- Carries 100 tissue cassettes of 40 × 28 × 6 mm through every fluid in a tissue processor. Two are stacked in the chamber and lifted out by hand.
- Datum: middle of the basket's underside, z up.
- Chamber: walls at x = ±95 and y = ±75. Level sensors reach in to x = 91.4 at y = -42 and -19, and need 10 mm free around their tips.
- It rests on 8 mm posts at x = ±70, y = ±50, or on the cover below, along x = ±74.
- A 3 mm wire handle pivots in both ends at y = 0, z = 37. Its ends reach in to x = ±72, its legs stand outside at x = ±86, and it folds down either way.
- A loose cover lies on the rim. Its corners end at x = ±72.5, and this part must locate it lengthwise. Its edges turn down over the long walls and its corners reach y = ±74.5, so crosswise it keeps the basket in the middle of the chamber.
- The next basket starts at z = 53.
- Loaded weight about 10 N; the lower basket also carries the upper.
- Formalin, ethanol, xylene and paraffin at about 60 °C must flow through and drain.
- 800 a year.

The cassettes stand on end in four rows of 25, which takes 150 × 112 mm. A box of 160 × 126 × 43 mm holds them, with 2 mm to spare under the cover. The handle's ends reach 3 mm past the outermost cassettes, so the two middle rows part round the wire; the width leaves room for that.

It is folded from one laser-cut stainless sheet, 0.76 mm thick, without welds that could trap wax. The floor has 72 holes of 8.5 mm and each long wall 12 slots, so fluid passes between the cassettes. The holes keep clear of the posts and of the cover's edges, so the basket always rests on solid metal.

The end walls stand 11 mm from the sensor tips. A plain box could slide against them, so the long walls run on into four ears that reach x = ±94.5, 0.5 mm from the chamber's ends. With the cover on, the ears pass 17 mm beside the sensors. Without it the basket could slide 12 mm crosswise and bring them within 5 mm, so the cover must always be on. Their lower corners slope to lead the basket into the chamber.

The ears also rise 7 mm above the rim and hold the cover within 2 mm each way, yet stay 3 mm below the next basket. The handle's eyes are 5.5 mm, loose enough to swing when waxy. They also let the handle fold toward the sensors, where straight legs pass less than 4 mm from the tips instead of 10. A stop on this part wouldn't prevent that, because the basket also fits in turned round. The handle's designer is therefore asked to lean the legs inward, from x = ±86 at the eyes to ±77 at the grip, 52 mm away. Folded either way, they then pass 10.7 mm from the tips, or 10.2 mm when the basket touches the chamber's end. They clear the rims of the end walls by only 0.15 mm, so the rims also keep the handle from sliding toward the sensors. A handle with straight legs must always be laid toward the chamber's +y side, and the operating instructions must say so.

CAD program (build123d, mm):

```python
"""Basket. Takes 100 cassettes of 40 x 28 x 6 on end, in four rows. Its ears guide it 10 clear of the level prisms, and locate the cover."""

from build123d import *

THIN = 0.76
RET_X = 95
BASKET_X = 80
BASKET_Y = 63
BASKET_H = 43
BASKET_EAR = RET_X - 0.5
BASKET_COVER_X = 74
BAIL_Z = 37
BAIL_EYE = 5.5
X, Y, Z = Vector(1, 0, 0), Vector(0, 1, 0), Vector(0, 0, 1)
CUT, SIDES = Mode.SUBTRACT, (-1, 1)


def block(xs, ys, zs, mode=Mode.ADD):
    with Locations((sum(xs) / 2, sum(ys) / 2, sum(zs) / 2)):
        Box(*(abs(b - a) for a, b in (xs, ys, zs)), mode=mode)


def pegs(points, way, d, length, mode=Mode.ADD):
    with Locations(*[Plane(p, z_dir=way).location for p in points]):
        Cylinder(d / 2, length, align=(Align.CENTER, Align.CENTER, Align.MIN), mode=mode)


def holes(points, way, d, depth):
    pegs(points, way, d, depth, CUT)


def prism(plane, outline, depth, radius=0, mode=Mode.ADD):
    with BuildSketch(plane) as section:
        Polygon(*outline, align=None)
        if radius:
            fillet(section.vertices(), radius)
    extrude(section.sketch, depth, dir=plane.z_dir, mode=mode)


def pad(plane, centres, w, h, radius, depth, mode=Mode.ADD):
    with BuildSketch(plane) as section:
        with Locations(*centres):
            RectangleRounded(w, h, radius)
    extrude(section.sketch, depth, mode=mode)


def flange(start, end, inward, up, height, t):
    """A square bend of inside radius t on the outer corner line start-end, and its leg. The sheet ends 2 t inward of that line."""
    plane = Plane(start, x_dir=inward, z_dir=inward.cross(up))
    with BuildSketch(plane) as section:
        with Locations((2 * t, 2 * t)):
            Circle(2 * t)
            Circle(t, mode=CUT)
        Rectangle(2 * t, 2 * t, align=Align.MIN, mode=Mode.INTERSECT)
        if height > 2 * t:
            with Locations((0, 2 * t)):
                Rectangle(t, height - 2 * t, align=Align.MIN)
    run = Vector(end) - Vector(start)
    extrude(section.sketch, run.length, dir=run.normalized())


def pan(xs, ys, z, up, t, sides=0, front=0, back=0):
    """A level sheet with its outer face at z, and flanges of the given heights toward up. Corners are closed, with a relief at the root."""
    x0, x1 = xs[0] + 2 * t * bool(sides), xs[1] - 2 * t * bool(sides)
    y0, y1 = ys[0] + 2 * t * bool(front), ys[1] - 2 * t * bool(back)
    relief, leg = max(t / 2, 0.6) * bool(sides), z + up.Z * 2.5 * t
    block((x0, x1), (y0, y1), (z, z + up.Z * t))
    for x, inward in zip(xs, (X, -X) if sides else ()):
        flange((x, y0 + relief * bool(front), z), (x, y1 - relief * bool(back), z), inward, up, sides, t)
        if front or back:
            block((x, x + inward.X * t), (ys[0] + (t + 0.5) * bool(front), ys[1] - (t + 0.5) * bool(back)), (leg, z + up.Z * sides))
    for y, inward, height in zip(ys, (Y, -Y), (front, back)):
        if height:
            flange((x0 + relief, y, z), (x1 - relief, y, z), inward, up, height, t)
        if height and sides:
            block(xs, (y, y + inward.Y * t), (leg, z + up.Z * height))


def facing(y):
    """Coordinates x and z; extrudes toward the front."""
    return Plane.XZ.offset(-y)


columns = range(-66, 67, 12)
with BuildPart() as basket:
    pan((-BASKET_X, BASKET_X), (-BASKET_Y, BASKET_Y), 0, Z, THIN, BASKET_H, BASKET_H, BASKET_H)
    ear = [(BASKET_COVER_X + 0.5, 4), (BASKET_X, 4), (BASKET_EAR, 18), (BASKET_EAR, BASKET_H + 7), (BASKET_COVER_X + 0.5, BASKET_H + 7)]
    for s in SIDES:
        for y in (BASKET_Y, THIN - BASKET_Y):
            prism(facing(y), [(s * x, z) for x, z in ear][::s], THIN)
    holes([(x, y, 0) for x in columns for y in (-40, -26, -12, 12, 26, 40)], Z, 8.5, THIN)
    pad(facing(BASKET_Y), [(x, 21) for x in columns], 5, 28, 2, 2 * BASKET_Y, CUT)
    holes([(-BASKET_X, 0, BAIL_Z)], X, BAIL_EYE, 2 * BASKET_X)

result = basket.part
```
